Two of these hold a plate with three star trackers at a slope on a satellite's side panel, 400 mm apart. Their angle must survive launch and repeat after removal.

Coordinates are x along the panel and z up from it, in mm. The panel offers M6 inserts at x = −100 and 250, and a bush for a 6 mm dowel at x = 220.

The plate's underside slopes at 15°, rising toward −x. Two M6 screws come down square to it at (15.4, 33.9) and (−61.9, 54.6), and a 6 mm dowel at (−23.3, 44.2). The screws reach 10 mm in, and so does the dowel.

Plate and trackers weigh about 8.5 kg, with their centre near z = 90. Launch at 7.5 g, across the bracket, puts some 315 N on each. Make two a year.

The angle between panel and plate is the whole point, so each bracket is one solid wedge with no joint or bend that could shift. It is milled from aluminium 6061-T6, foot and slope in one clamping, which puts the 15° in the machine's hands. Aluminium also grows with the panel and plate.

The wedge carries a land 120 mm long under the plate's screws and dowel. It is 30 mm wide: 315 N at 82 mm above the foot bends its root with 315 × 82 / (116 × 30² / 6) = 1.5 MPa. Stiffness is what the width buys.

The foot is 8 mm thick and 378 mm long, to reach both inserts. Fillets of 6.5 mm join it to the wedge and stay clear of the screw heads.

The slope has two M6 threads, 12 mm deep, and a dowel hole 14 mm deep. Both dowel holes are reamed to 5.98 mm, so the pins press in. With one pin in the panel, a bracket can still turn by the play of its far screw, 0.3 mm at 320 mm or 0.05°. But the pins of both brackets stand 400 mm apart in the panel and in the plate alike, and make a parallelogram: the plate may go back 0.2 mm to one side, yet it keeps its angle.

The model, in FreeCAD:

```python
"""Tracker bracket. One of two wedges under the trackers' plate."""

import FreeCAD as App
import Part
from FreeCAD import Vector

PITCH = {3: 0.5, 4: 0.7, 5: 0.8, 6: 1, 8: 1.25, 10: 1.5, 12: 1.75, 16: 2, 24: 3}  # ISO 261 coarse threads
CORE = {3: 2.5, 4: 3.3, 5: 4.2, 6: 5, 8: 6.8, 10: 8.5, 12: 10.2, 16: 14, 24: 21}
CLEAR = {3: 3.4, 4: 4.5, 5: 5.5, 6: 6.6, 8: 9, 10: 11, 12: 13.5, 16: 17.5}  # ISO 273 medium
PIN_FIT = 0.02  # holes for pressed m6 pins are reamed under by this
RAIL_T = 250
TRACKER_FOOT_T = -100
TRACKER_BOLTS = 400
RAMP_AT = (140, 16)
RAMP_ANGLE = 15
BENCH_FROM = 100
BENCH_T = 15
BENCH_ROWS = (125, 205)
BRACKET_W = 30
UNIT_FOOT = 8


def through(shape, d, points):
    for x, y in points:
        shape = shape.cut(Part.makeCylinder(d / 2, UNIT_FOOT + 2, Vector(x, y, -1)))
    return shape


def sunk(shape, d, depth, places):
    for place in places:
        down = place.Rotation.multVec(Vector(0, 0, -1))
        shape = shape.cut(Part.makeCylinder(d / 2, depth, place.Base, down))
    return shape


def tapped(shape, size, depth, places):
    """Blind threads, drilled three pitches deeper."""
    shape = sunk(shape, size, depth, places)
    return sunk(shape, CORE[size], depth + 3 * PITCH[size], places)


def pos(x, y, z):
    return App.Placement(Vector(x, y, z), App.Rotation())


TRACKER_DOWELS = [(RAIL_T - 30, side * TRACKER_BOLTS / 2) for side in (-1, 1)]
RAMP = App.Placement(Vector(RAMP_AT[0], 0, RAMP_AT[1]),
                     App.Rotation(Vector(0, 1, 0), RAMP_ANGLE) * App.Rotation(Vector(0, 0, 1), 180))
BENCH_DOWELS = [(sum(BENCH_ROWS) / 2, side * TRACKER_BOLTS / 2) for side in (-1, 1)]

seat = RAMP * pos(0, 0, -BENCH_T)
low, high = (seat.multVec(Vector(x, 0, 0)) for x in (BENCH_FROM, BENCH_ROWS[1] + 15))
back, front = TRACKER_FOOT_T - 14, RAIL_T + 14
outline = [(back, 0), (front, 0), (front, UNIT_FOOT), (low.x, UNIT_FOOT), (low.x, low.z), (high.x, high.z), (high.x, UNIT_FOOT), (back, UNIT_FOOT), (back, 0)]
profile = Part.Face(Part.makePolygon([Vector(x, -BRACKET_W / 2, z) for x, z in outline]))
bracket = profile.extrude(Vector(0, BRACKET_W, 0))

# inner corners between the foot and the wedge
corners = [e for e in bracket.Edges
           if abs(e.CenterOfMass.y) < 1e-4
           and abs(e.CenterOfMass.z - UNIT_FOOT) < 1e-4
           and back + 1 < e.CenterOfMass.x < front - 1]
bracket = bracket.makeFillet(6.5, corners)

bracket = through(bracket, CLEAR[6], [(TRACKER_FOOT_T, 0), (RAIL_T, 0)])
bracket = through(bracket, 6 - PIN_FIT, [(TRACKER_DOWELS[0][0], 0)])
bracket = tapped(bracket, 6, 12, [seat * pos(x, 0, 0) for x in BENCH_ROWS])
bracket = sunk(bracket, 6 - PIN_FIT, 14, [seat * pos(BENCH_DOWELS[0][0], 0, 0)])

result = bracket
Part.show(result)
```
